Design the conductor that takes 32 A from a breaker pole's lower terminal to its bimetal overload strip, and also carries the steel arc runner. The datum is the point on its front face where the 5 mm clamping screw presses with about 2,000 N; behind it a cage, 9.6 mm wide inside, draws up the wire. It rises through a 1.4 x 8.3 mm slot in a wall 4.7 to 5.9 mm above, then stands with its front face 2.7 mm further forward, where case ribs grip only its edges, more than 3.8 mm from the middle, and stop its top at 27.8 mm. The 7 mm wide bimetal is fixed to that front face between 19.6 and 23.3 mm up, and the runner from 23.8 mm upward. For calibration an M3 screw, 20.1 mm up, pushes from behind to lean the bimetal, which trips the breaker 24 mm further forward; the runner must stay still. Output is 1.5 million a year.

The bimetal's root has to lean while the runner beside it stays put, and both hang on the same conductor. I cut a U-shaped slot in the upright part, which frees a bracket inside a fixed frame, so no separate hinge or joint is needed.

The part is 1.2 mm copper from a progressive die, silver plated. The bracket is 5 mm wide and 10.6 mm long. Its 6 mm² carries 32 / 6 = 5.3 A/mm². The M3 screw acts 8.1 mm above its root, so one turn of 0.5 mm moves the bimetal by at least 0.5 x 24 / 8.1 = 1.5 mm at the trip point.

The slot measures 7.4 mm across, so the 7 mm bimetal clears the frame by 0.2 mm on each side. The frame's 1.8 mm sides sit in the case ribs, and its 4 mm top bar takes the runner.

Below, an 8 mm tongue fits inside the cage, with three shallow grooves to grip the wire. The strip is 11 mm wide above the slotted wall, so its shoulders stop it being pulled out with the wire.

The part in CadQuery (millimetres):

```python
"""Lower plate. A slot frees the bimetal's bracket, which the adjusting screw bends forward; the frame round it carries the arc runner.

x runs rearward, y upward and z across; the clamping screw presses at (-11.5, 7.7, 0). What strip() calls front is thus the plate's back.
"""

import math

import cadquery as cq

SCREW_Y = 7.7
MOUTH_FRONT = -10.5
TONGUE_W, PLATE_T, PLATE_W, BEND_R, TONGUE_TIP, TONGUE_ROOT = 8, 1.2, 11, 1, 3.3, 13.55
TONGUE = MOUTH_FRONT + 0.2 - PLATE_T / 2  # middle of its thickness; its back face lies 0.2 mm behind the front edge of the case's opening for the wire
SERRATIONS, SERRATION = [SCREW_Y + 2.4 * i for i in (-1, 0, 1)], (5.5, 0.5, 0.2)  # length, width, depth
RISER = -13.6
RISER_TOP = 35.5
BRACKET_W = 5
BRACKET_ROOT = 19.7
BRACKET_TOP = 30.3
LOWER_PLATE = [(TONGUE, TONGUE_TIP), (TONGUE, 15), (RISER, 17.7), (RISER, RISER_TOP)]


def strip(line, thickness, width):
    """A strip bent 45 degrees and back along a middle line, with round corners."""
    start, low, high, end = line
    t = thickness / 2
    miter = t * math.tan(math.radians(22.5))
    front = [(start[0] + t, start[1]), (low[0] + t, low[1] + miter), (high[0] + t, high[1] + miter), (end[0] + t, end[1])]
    back = [(start[0] - t, start[1]), (low[0] - t, low[1] - miter), (high[0] - t, high[1] - miter), (end[0] - t, end[1])]

    def corners(a, b):
        return cq.selectors.NearestToPointSelector((*a, 0)) + cq.selectors.NearestToPointSelector((*b, 0))

    return (
        cq.Workplane("XY")
        .polyline(front + back[::-1])
        .close()
        .extrude(width / 2, both=True)
        .edges(corners(back[1], front[2]))
        .fillet(BEND_R)
        .edges(corners(front[1], back[2]))
        .fillet(BEND_R + thickness)
    )


def terminal_plate(line):
    """A bent strip that ends in a narrow, serrated tongue."""
    sides = (
        cq.Workplane("XY")
        .pushPoints([(TONGUE, 0, side * (TONGUE_W + PLATE_W) / 2) for side in (1, -1)])
        .box(2 * PLATE_T, 2 * TONGUE_ROOT, PLATE_W)
    )
    length, width, depth = SERRATION
    serrations = (
        cq.Workplane("XY")
        .pushPoints([(TONGUE + PLATE_T / 2, y) for y in SERRATIONS])
        .box(2 * depth, width, length)
    )
    return strip(line, PLATE_T, PLATE_W).cut(sides).cut(serrations)


half = BRACKET_W / 2
slot = (
    cq.Workplane("YZ", origin=(RISER, 0, 0))
    .polyline([
        (BRACKET_ROOT, -half - PLATE_T),
        (BRACKET_TOP + PLATE_T, -half - PLATE_T),
        (BRACKET_TOP + PLATE_T, half + PLATE_T),
        (BRACKET_ROOT, half + PLATE_T),
        (BRACKET_ROOT, half),
        (BRACKET_TOP, half),
        (BRACKET_TOP, -half),
        (BRACKET_ROOT, -half),
    ])
    .close()
    .extrude(PLATE_T, both=True)
)

result = terminal_plate(LOWER_PLATE).cut(slot)
```
